A 9.3 kg rack unit is drawn out by two handles, one at each end of its front panel. The same part must serve left and right.
- Datum: the line through two 4.5 mm panel holes, 57 mm above and below mid-height. M4 screws enter from behind and stand 8 mm proud of the panel's face
- Rack screws, M6 with 10 mm heads, sit 1.55 mm outboard of that line, 28.6 mm above and below mid-height; they must be reachable with the handle fitted
- The panel ends 10.3 mm outboard of the line and 66.25 mm above and below mid-height
- Projection at most 40 mm
- Pull of 200 N at mid-length, straight out
- Indoor use, bare hands
- 800 a year

The rack screws lie right behind the grip, so the section leans inward by 20°. The bar's near edge, once rounded, then passes 2 mm inboard of their axes; upright, it would cover them. A straight driver thicker than about 3.9 mm still fouls, so a ball-end or angled key is needed.

The leaning section is extruded in 6063-T6, sawn with 20° mitres, then milled out to leave a 7 mm bar and 13 mm legs. About 105 m of profile a year justifies a simple die. Turned by 180°, the part fits the other end.

The projection is 31 mm, with 24 mm behind the bar for fingers. Taken as hinged at the screws, the bar, with its edges rounded, sees 200 × 114 / 4 / 107 mm³ = 53 MPa.

The die rounds only the long edges of the profile. Milling and sawing leave sharp ones, and the outboard one under the bar, where bare fingers pull, would be a 70° edge. So the edges of the opening are rounded to 1 mm on both faces, with a ball-nose cutter from each side in turn, and those of the sawn ends are broken by 0.5 mm.

The base is set 2 mm outboard of the screw line, because a straight hole runs towards the outer face of a leaning leg. At least 2 mm of wall remains. Threads are 9.5 mm deep for the 8 mm of screw.

The model, in OpenSCAD:

```openscad
// Handle. The origin is midway between its two feet, on the panel's face and 2 mm outboard of the screw line.
// X points outboard, Y along the handle, Z out from the panel.

$fn = 96;

CORE = 3.3;  // M4
HANDLE_W = 13.5;
HANDLE_H = 131;
HANDLE_OUT = 31;
HANDLE_LEAN = 20;
HANDLE_BAR = 7;
HANDLE_LEG = 13;
HANDLE_R = 3;
HANDLE_EDGE = 1;  // long edges and opening
HANDLE_BREAK = 0.5;  // sawn ends
HANDLE_HOLES = [[-2, -57], [-2, 57]];
HANDLE_TAP = 9.5;
HANDLE_DRILL = 11;
eps = 0.01;

module handle_section() {
    lean = HANDLE_OUT * tan(HANDLE_LEAN);
    half = HANDLE_W / 2;
    offset(r = HANDLE_EDGE) offset(delta = -HANDLE_EDGE)
        polygon([[-half, 0], [half, 0], [half - lean, HANDLE_OUT], [-half - lean, HANDLE_OUT]]);
}

// half is the half width at height 0; the sides run on from low to high
module taper(half, low, high) {
    foot = half - low * tan(HANDLE_LEAN);
    tip = half - high * tan(HANDLE_LEAN);
    polygon([[-foot, low], [foot, low], [tip, high], [-tip, high]]);
}

// The sawn profile: a thinner one of full length and a full one cut shorter span the broken edges
module handle_blank() {
    hull() for (cut = [0, HANDLE_BREAK]) intersection() {
        rotate([90, 0, 0])
            linear_extrude(HANDLE_H + 2, center = true) offset(delta = cut - HANDLE_BREAK) handle_section();
        rotate([90, 0, 90])
            linear_extrude(2 * HANDLE_OUT, center = true)
                taper(HANDLE_H / 2 - cut / cos(HANDLE_LEAN), -eps, HANDLE_OUT + eps);
    }
}

module handle_opening() {
    // the opening starts well below the feet, so only its top corners round the handle
    offset(r = HANDLE_R) offset(delta = -HANDLE_R)
        taper(HANDLE_H / 2 - HANDLE_LEG, -3 * HANDLE_R, HANDLE_OUT - HANDLE_BAR);
}

// Widens the opening towards both leaning faces, in layers parallel to them, so that its edges are left
// as round as a ball that touches face and opening from within the metal
module opening_edges() {
    path = HANDLE_W / 2 * cos(HANDLE_LEAN) - HANDLE_EDGE;  // the ball's centre, from the profile's middle plane
    rotate([0, -HANDLE_LEAN, 0])
        for (side = [-1, 1])
            for (a = [0 : 20 : 70 + 10 * side])  // the outboard edge is sharper and turns further
                hull() for (b = [a, a + 20])
                    translate([side * (path + HANDLE_EDGE * cos(b)), 0, 0]) rotate([90, 0, 90])
                        linear_extrude(eps, center = true) offset(delta = -HANDLE_EDGE * sin(b))
                            translate([0, -side * path * tan(HANDLE_LEAN)]) scale([1, 1 / cos(HANDLE_LEAN)])
                                offset(delta = HANDLE_EDGE) handle_opening();
}

difference() {
    handle_blank();
    rotate([90, 0, 90])
        linear_extrude(2 * HANDLE_OUT, center = true) handle_opening();
    opening_edges();
    for (at = HANDLE_HOLES) translate([at[0], at[1], -eps]) {
        cylinder(r = 2, h = HANDLE_TAP + eps);
        cylinder(d = CORE, h = HANDLE_DRILL + eps);
    }
}
```
